Each corner of a 700 kg machine rolls on a swivel castor and later stands on a levelling foot. This part joins both to the frame rail above.

Datum is the foot's axis. The foot is an M16 stud. The rail is 75 mm wide, centred over it, and runs fore and aft; a 20 mm hole in its lower wall lets the stud rise into it. The castor's centre lies 81.5 mm inboard and 190 mm ahead; its top plate is 90 mm square and 4 mm thick, with M8 × 12 screws from below on a 71 mm square. Its wheel trails by 30 mm and can point inboard.

On a bump two castors may carry everything, 3.4 kN each. Nothing may stand out past the rail's outer face. Two are needed on the left and two on the right of each machine, 200 a year in all.

The castor hangs inboard of the rail, so the plate works as a cantilever. It is laser-cut from 12 mm S235, 167 × 290 mm. The weakest line runs through the two castor screws nearest the rail, 65.5 mm from a wheel that points inboard. If only the 90 mm strip under the castor bends, less two 8 mm holes, the stress is 3430 × 65.5 / 1776 = 126 MPa, about half of yield.

The same 12 mm gives the M16 foot six turns of thread and takes the M8 screws without nuts. The outer edge is flush with the rail, and the plate reaches 3 to 5 mm past the castor's.

All threads go right through, so one part fits both sides when turned over. It is welded to the rail and coated with the frame.

CAD program (FreeCAD, mm):

```python
"""Foot plate, as it lies on the right side. x runs outboard from the machine's middle, and the front is at -y.
The foot's axis is at x = 459.5, y = 0; z = 0 is at half the plate's thickness."""

import FreeCAD as App
import Part
from FreeCAD import Vector


def corners(u, v):
    return [(-u, -v), (u, -v), (u, v), (-u, v)]


def panel(u0, u1, v0, v1, z0, z1, radius):
    box = Part.makeBox(u1 - u0, v1 - v0, z1 - z0, Vector(u0, v0, z0))
    upright = [e for e in box.Edges if e.BoundBox.ZLength > (z1 - z0) / 2]
    return box.makeFillet(radius, upright)


def bore(d, z0, z1, x, y):
    return Part.makeCylinder(d / 2, z1 - z0, Vector(x, y, z0))


HALF = 500
SKIN = 3
INNER = HALF - SKIN
TUBE = 75
PLATE = 12
RAIL_X = INNER - TUBE / 2
CASTOR_AHEAD = 190
CASTOR_X = 378
FOOT_PLATE = (330, INNER, -240, 50)  # x from, x to, and y from and to about the foot
CASTOR_HOLES = corners(35.5, 35.5)

part = panel(*FOOT_PLATE, -PLATE / 2, PLATE / 2, 3)
part = part.cut(bore(16, -PLATE, PLATE, RAIL_X, 0))
for u, v in CASTOR_HOLES:
    part = part.cut(bore(8, -PLATE, PLATE, CASTOR_X + u, v - CASTOR_AHEAD))

result = part
Part.show(result)
```
